Coolant jets must not get past the rear lid of a motor's encoder chamber, which runs at up to about 100 °C. The chamber's rim is a machined ring, 86 mm inside and 92.6 mm outside. The lid is a flat 3 mm steel disc, 93 mm across, with four ears 7.5 mm wide. M3 screws pass through the ears on a 97 mm circle, evenly spaced, into blind threads outside the ring. A circuit board 84 mm across has to come out through the opening. This piece seals the lid to the rim and is renewed when the lid has been off; production needs 2,000 a year.

The rim leaves only 3.3 mm of width to seal on, too little for an O-ring groove with sound walls. A flat gasket uses all of it. FKM stands coolant and heat, and the shape is die cut from 1 mm sheet.

The opening matches the chamber at 86 mm, so the board still passes. The outside follows the lid, ears included. The ears' 3.4 mm holes locate the gasket on its screws while the lid goes on, and the same thickness under each ear keeps the lid from tipping over the rim. The holes start 46.8 mm from the axis, outside the ring, so the sealing band is unbroken.

At the screws the sheet is pressed to 0.8 mm. Midway between them, about 36 mm from either screw, the squeeze is least and depends on the lid's stiffness. That is the place to watch in a jet test.

CAD program (FreeCAD, mm):

```python
"""Encoder lid gasket."""

import math
import FreeCAD as App
import Part
from FreeCAD import Vector

GASKET_T = 1
CLEARANCE = {3: 3.4, 4: 4.5, 5: 5.5, 6: 6.6}  # ISO 273, medium
CAN_BORE = 86
EAR_CIRCLE = 97
EAR_D = 7.5
EAR_ANGLE = 69
CAN_LID_D = 93
SMALL_THREAD = 3


def polar(radius, degrees):
    return radius * math.cos(math.radians(degrees)), radius * math.sin(math.radians(degrees))


def ring_of(circle, count, start=0):
    return [polar(circle / 2, start + 360 * k / count) for k in range(count)]


EAR_HOLES = ring_of(EAR_CIRCLE, 4, EAR_ANGLE)


def circle_wire(x, y, radius):
    return Part.Wire(Part.makeCircle(radius, Vector(x, y, 0)))


def can_lid_outline(opening=0):
    lid_r = CAN_LID_D / 2
    ear_r = EAR_D / 2
    ear_x = EAR_CIRCLE / 2
    root_x = math.sqrt(lid_r**2 - ear_r**2)  # where the ear's flanks leave the lid

    edges = []
    for k in range(4):
        turn = App.Rotation(Vector(0, 0, 1), EAR_ANGLE + 90 * k)
        root_1 = turn.multVec(Vector(root_x, -ear_r, 0))
        tip_1 = turn.multVec(Vector(ear_x, -ear_r, 0))
        tip = turn.multVec(Vector(ear_x + ear_r, 0, 0))
        tip_2 = turn.multVec(Vector(ear_x, ear_r, 0))
        root_2 = turn.multVec(Vector(root_x, ear_r, 0))
        rim = turn.multVec(Vector(*polar(lid_r, 45), 0))
        next_root = turn.multVec(Vector(ear_r, root_x, 0))
        edges += [
            Part.LineSegment(root_1, tip_1).toShape(),
            Part.Arc(tip_1, tip, tip_2).toShape(),
            Part.LineSegment(tip_2, root_2).toShape(),
            Part.Arc(root_2, rim, next_root).toShape(),
        ]

    wires = [Part.Wire(edges)]
    wires += [circle_wire(x, y, CLEARANCE[SMALL_THREAD] / 2) for x, y in EAR_HOLES]
    if opening:
        wires.append(circle_wire(0, 0, opening / 2))
    return Part.makeFace(wires, "Part::FaceMakerBullseye")


gasket = can_lid_outline(CAN_BORE).extrude(Vector(0, 0, GASKET_T))

result = gasket
Part.show(result)
```
